- Carries a servo motor under a robot's elbow and closes the oil-filled spur gear chamber above it.
- Coordinates from the elbow axis, in mm: x forward, y left. The housing's joint face lies 92 above the axis and looks down.
- The driven gear's shaft stands at (148, −30). The motor's must stand at (136.8, 22.8), 54 away, and keep that distance when the plate is refitted.
- Chamber mouth: x 107 to 189, y −71 to 48. The joint takes anaerobic flange sealant, and the screws a thread locker that also seals against oil.
- Housing: M6 threads at (109, −63), (98, 79), (191, −69) and (191, 79); 6 mm dowels at (96, −2) and (190, 58).
- Motor: 4.2 kg, pilot 80 × 5 with an O-ring, four M6 screws on a 100 circle at 45°, 10 long beyond its flange. Its pinion measures 39 over the teeth, and the motor should come out with the pinion on.
- Motor torque up to 6.2 N m.
- A cable clamp hangs from an M6 screw at (172, 98).
- Casting walls stand at x 97 where y is below −42, and at y −79.
- 2,000 a year.

Gear centres depend on this piece, so it is milled from 6061-T6 plate with the motor's seat and both dowel holes in it, then painted.

Twelve millimetres of thickness is shared in two. The lower 6 take the 80 mm pilot seat, a millimetre deeper than the pilot, so the motor's flange seats first. The upper 6 form a floor with a 44 mm hole. The 39 mm pinion passes it with 2.5 mm all round, and the motor comes out complete.

At 6.2 N m the pinion's 18 mm pitch radius puts about 340 N on the teeth. The dowels keep the centres under that load. The motor's screws find 10 mm of thread in the plate. Their holes run right through, and the one at (172.1, −12.5) opens into the oil, so that screw must never go in without its thread locker.

The four fixing screws are sunk 6 mm from below, so their heads end flush.

The outline steps in to x 101 beside the casting wall at 97, and stops at y −77. At the other end a tongue runs out to y 108 for the cable clamp.

CAD program (OpenSCAD, mm):

```openscad
// J4 motor plate.

$fn = 96;
eps = 0.01;

LEAD_IN = 0.5;
SCREW = 6;
CLEARANCE = 6.6;
COUNTERBORE = 11;

BLOCK_Z = 92;
DOWEL = 6;

J4_MOTOR_PILOT = 80;
J4_MOTOR_PCD = 100;
PILOT_DEPTH = 6;
MOTOR_BORE = 44;

GEAR_MODULE = 1.5;
PINION_TEETH = 24;
WHEEL_TEETH = 48;

J4_SHAFT = [148, -30];
J4_PLATE_T = 12;
J4_MOTOR_ANGLE = 102;
J4_MOTOR_AT = J4_SHAFT + polar(GEAR_MODULE * (PINION_TEETH + WHEEL_TEETH) / 2, J4_MOTOR_ANGLE);
J4_PLATE_BOLTS = [[109, -63], [98, 79], [191, -69], [191, 79]];
BOLT_GRIP = 6;
J4_PLATE_PINS = [[96, -2], [190, 58]];
PLATE_CLIP = [172, 98];

// corners (x, y, radius)
J4_MOTOR_PLATE = [
    [90, -19, 6], [101, -27, 10.5], [101, -77, 10], [199, -77, 8],
    [199, 108, 6], [160, 108, 6], [140, 87, 12], [90, 87, 8]
];

function polar(r, angle) = r * [cos(angle), sin(angle)];
function unit(v) = v / norm(v);
function xy(c) = [c[0], c[1]];

// The arc at corner p, between the ways to its neighbours.
function arc(p, back, on, r) =
    let (
        half = acos(back * on) / 2,
        centre = p + unit(back + on) * r / sin(half),
        start = p + back * r / tan(half) - centre,
        first = atan2(start[1], start[0]),
        sweep = sign(cross(on, back)) * (180 - 2 * half),
        steps = ceil($fn * abs(sweep) / 360)
    )
    [for (k = [0 : steps]) centre + polar(r, first + sweep * k / steps)];

function rounded(corners) =
    let (n = len(corners))
    [for (k = [0 : n - 1])
        let (
            p = xy(corners[k]),
            back = unit(xy(corners[(k + n - 1) % n]) - p),
            on = unit(xy(corners[(k + 1) % n]) - p)
        )
        each arc(p, back, on, corners[k][2])];

module through_hole(d) {
    translate([0, 0, -eps])
        cylinder(d = d, h = J4_PLATE_T + 2 * eps);
}

module motor_seat() {
    r = J4_MOTOR_PILOT / 2;
    rotate_extrude($fn = 192)
        polygon([
            [0, -eps], [r + LEAD_IN, -eps], [r + LEAD_IN, 0],
            [r, LEAD_IN], [r, PILOT_DEPTH], [0, PILOT_DEPTH]
        ]);
    through_hole(MOTOR_BORE);
}

module sunk_bolt() {
    translate([0, 0, -eps])
        cylinder(d = COUNTERBORE, h = J4_PLATE_T - BOLT_GRIP + eps);
    through_hole(CLEARANCE);
}

translate([0, 0, BLOCK_Z - J4_PLATE_T])
difference() {
    linear_extrude(J4_PLATE_T)
        polygon(rounded(J4_MOTOR_PLATE));

    translate(J4_MOTOR_AT) {
        motor_seat();
        for (a = [45 : 90 : 315])
            translate(polar(J4_MOTOR_PCD / 2, a))
                through_hole(SCREW);
    }

    for (p = J4_PLATE_BOLTS)
        translate(p) sunk_bolt();

    // 0.02 loose on the dowels
    for (p = J4_PLATE_PINS)
        translate(p) through_hole(DOWEL + 0.02);

    translate(PLATE_CLIP) through_hole(SCREW);
}
```
